Background: the rear of a robot's elbow block is open, so that cables can be plugged in and looped there. This piece closes it.

Datum: the block's flat rear face, on the centre of the forearm axis.
- The face's outline is 132 mm wide. It reaches 49 mm up and 54 mm down. The sides are upright from 39 mm up to 48 mm down, and bevels lead from there to a top 86 mm wide and a bottom 120 mm wide.
- Four M4 threads lie 56 mm to each side, two of them 30 mm up and two 40 mm down.
- A soft seal on the face is to be held at 1 mm.
- The cable loop stands out 48 mm behind the face.
- Coolant mist, IP54; knocks from workpieces.
- 400 a year. Screws must be reachable from behind.

A cable loop 48 mm deep asks for a hollow shell rather than a plate. The shell is 56 mm deep with 2.5 mm walls, which leaves 53.5 mm inside and the seal's 1 mm besides. It is moulded in PC-ABS: bent sheet would need welded corners to close all these facets.

The facets carry on the block's bevels and lean inward, which also gives the mould its draft. Inner corners are rounded, 1.5 mm between the main walls.

Screws through the full depth would be over 60 mm long. Instead each corner has a notch whose floor lies 22 mm above the shell's rim, 23 mm from the block's face, so M4 x 30 screws do. The notches open outward, which leaves no thin fin at the corner. Below each floor a boss, tied to the wall by a rib, holds a steel sleeve. The boss ends in a collar that passes 1 mm through the seal, so tightening neither crushes the seal nor creeps the plastic.

The part in FreeCAD (millimetres):

```python
"""Elbow cover."""

import math
import FreeCAD as App
import Part
from FreeCAD import Vector

PACKING = 1
LIMITER_D, LIMITER_BOSS_D = 5.5, 7.5  # steel sleeves that take the screws' load in the moulded covers
BLOCK_REAR = -78
BLOCK_HALF = 66
ROOF_DROP = 5
HALF_HEIGHT = 54
BEVEL = 15
TAIL, TAIL_WALL = -134, 2.5
TAIL_SCREWS = [(x, y) for x in (-56, 56) for y in (-30, 40)]
GRIP = 22


def oblong(x0, x1, y0, y1, z, radius=0, splines=False):
    x0, x1 = sorted((x0, x1))
    y0, y1 = sorted((y0, y1))
    if not radius:
        return Part.makePolygon([Vector(x0, y0, z), Vector(x1, y0, z), Vector(x1, y1, z), Vector(x0, y1, z), Vector(x0, y0, z)])
    centres = [(x0 + radius, y0 + radius, 180), (x1 - radius, y0 + radius, 270),
               (x1 - radius, y1 - radius, 0), (x0 + radius, y1 - radius, 90)]
    arcs = [Part.makeCircle(radius, Vector(x, y, z), Vector(0, 0, 1), start, start + 90) for x, y, start in centres]
    if splines:
        arcs = [arc.Curve.toBSpline(arc.FirstParameter, arc.LastParameter).toShape() for arc in arcs]
    edges = []
    for i, arc in enumerate(arcs):
        before = arcs[i - 1]
        edges += [Part.makeLine(before.valueAt(before.LastParameter), arc.valueAt(arc.FirstParameter)), arc]
    return Part.Wire(edges)


CORNER_R, NOTCH_RIM_R, NOTCH_FLOOR_R = 1.5, 1.25, 0.8  # in the corners between walls


def well(x, y, d, height):
    """A drafted well for a screw head, or the boss round it."""
    return Part.makeCone(d / 2, d / 2 + height * math.tan(math.radians(1.5)), height, Vector(x, y, 0))


def collars(spots):
    """Under a moulded cover's bosses: they pass through the gasket and bear on the casting"""
    return [Part.makeCylinder(LIMITER_BOSS_D / 2, PACKING, Vector(x, y, -PACKING)) for x, y in spots]


def limiter_holes(spots):
    """The lowest 4 mm grip the limiter; a deeper hole is drafted above them."""
    r, rest = (LIMITER_D - 0.05) / 2, GRIP + PACKING - 4
    hole = Part.makeCylinder(r, 4).fuse(Part.makeCone(r, r + rest / 100, rest, Vector(0, 0, 4)))
    return [hole.translated(Vector(x, y, -PACKING)) for x, y in spots]


def shared_edges(shape, first, second):
    """The edges of a shape that lie on the surfaces of two others."""
    found = []
    for edge in shape.Edges:
        middle = Part.Vertex(edge.valueAt((edge.FirstParameter + edge.LastParameter) / 2))
        if all(middle.distToShape(other.Shells[0])[0] < 1e-3 for other in (first, second)):
            found.append(edge)
    return found


def tail_form(wall):
    """The faceted end of the elbow block. z = 0 is the shell's rim, which lies 1 mm behind the block's face; +z is to the rear and +y is down."""
    depth = BLOCK_REAR - TAIL
    facets = [((0, 0, depth), (0, 0, 1)), ((0, ROOF_DROP - HALF_HEIGHT, 0), (0, -1, 0.35)), ((0, -12, depth), (0, -1, 1.3)), ((0, HALF_HEIGHT, 0), (0, 1, 0.06))]
    for side in (1, -1):
        facets += [((side * BLOCK_HALF, 0, 0), (side, 0, 0.03)), ((side * BLOCK_HALF, -39, 3), (side, -0.06, 0.3)),
                   ((side * BLOCK_HALF, BEVEL - HALF_HEIGHT, 0), (side * 0.42, -1, 0.3)), ((side * BLOCK_HALF, 48, 0), (side * 0.9, 1, 0.12))]
    form = Part.makeBox(200, 200, 100, Vector(-100, -100, 0))
    for point, normal in facets:
        normal = Vector(*normal).normalize()
        outside = Part.makeBox(600, 600, 300, Vector(-300, -300, 0))
        outside.Placement = App.Placement(Vector(*point) - normal * wall, App.Rotation(Vector(0, 0, 1), normal)) * outside.Placement
        form = form.cut(outside)
    if wall:
        form = form.makeFillet(CORNER_R, [edge for edge in form.Edges if edge.CenterOfMass.z > 0.1])
    # each screw's notch opens toward its corner
    for x, y in TAIL_SCREWS:
        out, down = math.copysign(1, x), math.copysign(1, y)
        notch = Part.makeLoft([oblong(x - out * r, x + out * 40, y - down * r, y + down * 40, z, r - 0.5, splines=out < 0)
                               for z, r in ((GRIP - wall, 4.5 + wall), (70, 6 + wall))], True, True)
        floor = [edge for edge in notch.Edges if edge.CenterOfMass.z < GRIP - wall + 0.1]
        notch = notch.makeFillet(NOTCH_FLOOR_R + wall, floor)
        notched = form.cut(notch)
        if wall:
            notched = notched.makeFillet(NOTCH_RIM_R, shared_edges(notched, form, notch))
            rib = [oblong(x, x + out * 40, y - half, y + half, z) for z, half in ((0, 0.9), (GRIP, 1.2))]
            notched = notched.cut(Part.makeLoft(rib, True, True))
            notched = notched.cut(well(x, y, 10, GRIP))
        form = notched
    return form


cover = tail_form(0).cut(tail_form(TAIL_WALL))
cover = cover.fuse(collars(TAIL_SCREWS))
cover = cover.cut(limiter_holes(TAIL_SCREWS))

result = cover
Part.show(result)
```
